- What it does: carries a small universal joint's block between two fork ears. A running robot has one such joint in each ankle and one in the waist.
- Datum: centre of the joint, with the pin's axis along Y.
- Block: 17.9 mm wide, with a 10.00 mm bore.
- Ears: from 10 to 16 mm each side of centre. Each holds a PTFE-lined plain bush of 10.03 mm bore, 7 mm long.
- Second pin: 5.98 mm thick. It is driven through the block at right angles, through the same centre, after this one is in place.
- Motion: up to 45° one way and 25° the other, reversing at every step.
- Load: up to 7.6 kN across the axis.
- The fitter can reach only the pin's ends once it is in the joint.
- 150 a year.

Both pins cross at one centre, so this one has a 6.1 mm hole through its middle. The second pin passes through it and locks it endways and against turning, which saves circlips and their grooves.

The hole must point exactly fore and aft before the second pin will enter, and by then the fitter sees only an end face. Two holes there, 1.6 mm wide, 4 mm apart and 2 mm deep, take a pin key to turn it into line.

At 9.98 mm diameter it slides into block and bushes. The load of 7.6 kN shears two full sections at 49 MPa and presses on the bushes at 7,600 / (2 × 7 × 10) = 54 MPa. Its length of 32 mm ends flush with the ears, and 0.5 mm chamfers lead it in.

It is turned from quenched and tempered 42CrMo4, so no hardening follows to distort it, and ground to f7, as the bushes' lining asks. A jig places the cross-hole, and the pin is blackened.

CAD program (build123d, mm):

```python
"""Pitch pin."""

from build123d import *

PIN_FIT = 0.02
PITCH_PIN = 10
ROLL_PIN = 6
LUG = (10, 16)
PIN_EYES = (1.6, 4, 2)  # two holes turn the pitch pin into line: diameter, spacing, depth
X, Y, Z = Vector(1, 0, 0), Vector(0, 1, 0), Vector(0, 0, 1)
CUT = Mode.SUBTRACT


def across(axis, at):
    """The sketch plane square to an axis; its coordinates are the two other axes, in the order x, y, z."""
    return {"x": Plane.YZ.offset(at), "y": Plane.XZ.offset(-at), "z": Plane.XY.offset(at)}[axis]


def polygon(corners, grow=0):
    """A sketch through corners (u, v) or (u, v, radius)."""
    with BuildSketch() as sketch:
        with BuildLine():
            Polyline(*[c[:2] for c in corners], close=True)
        make_face()
        for u, v, radius in (c for c in corners if len(c) > 2):
            fillet(sketch.vertices().sort_by_distance((u, v, 0))[0], radius)
        if grow:
            offset(amount=grow, kind=Kind.INTERSECTION)
    face = sketch.face()
    return face if face.normal_at().Z > 0 else -face


def discs(d, *centres):
    with BuildSketch() as sketch:
        with Locations(*(centres or [(0, 0)])):
            Circle(d / 2)
    return sketch.sketch


def both(half):
    return -half, half


def pad(axis, span, sketch, mode=Mode.ADD, at=Location()):
    """Extrudes a sketch over a span along an axis."""
    way = (at * Pos({"x": X, "y": Y, "z": Z}[axis])).position - at.position
    return extrude(at * (across(axis, min(span)) * sketch), abs(span[1] - span[0]), dir=way, mode=mode)


def turned(profile, mode=Mode.ADD, at=Location()):
    """Revolves a profile of (diameter, z) or (diameter, z, radius) about Z."""
    return revolve(at * (Plane.XZ * polygon([(d / 2, *rest) for d, *rest in profile])), Axis.Z.located(at), mode=mode)


def spots(centres, z=0, at=Location(), flip=False):
    """Places for holes and screws on a plane; Z points out of each hole's mouth."""
    return [at * Pos(x, y, z) * Rot(180 * flip, 0, 0) for x, y in centres]


def bore(places, d, depth, above=0, mode=CUT):
    with Locations(*[place * Pos(0, 0, above) for place in places]):
        Cylinder(d / 2, depth + above, align=(Align.CENTER, Align.CENTER, Align.MAX), mode=mode)


def make_pitch_pin():
    """Drawn upright: its axis is Z here and Y in the joint; X points fore and aft in both.

    The roll pin, the second pin of the joint, passes through it and keeps it in the block."""
    d, end = PITCH_PIN - PIN_FIT, LUG[1]
    with BuildPart() as pin:
        turned([(0, -end), (d - 1, -end), (d, 0.5 - end), (d, end - 0.5), (d - 1, end), (0, end)])
        pad("x", both(d), discs(ROLL_PIN + 0.1), CUT)
        bore(spots([(x, 0) for x in both(PIN_EYES[1] / 2)], end), PIN_EYES[0], PIN_EYES[2])
    return pin.part


result = make_pitch_pin(*())
```
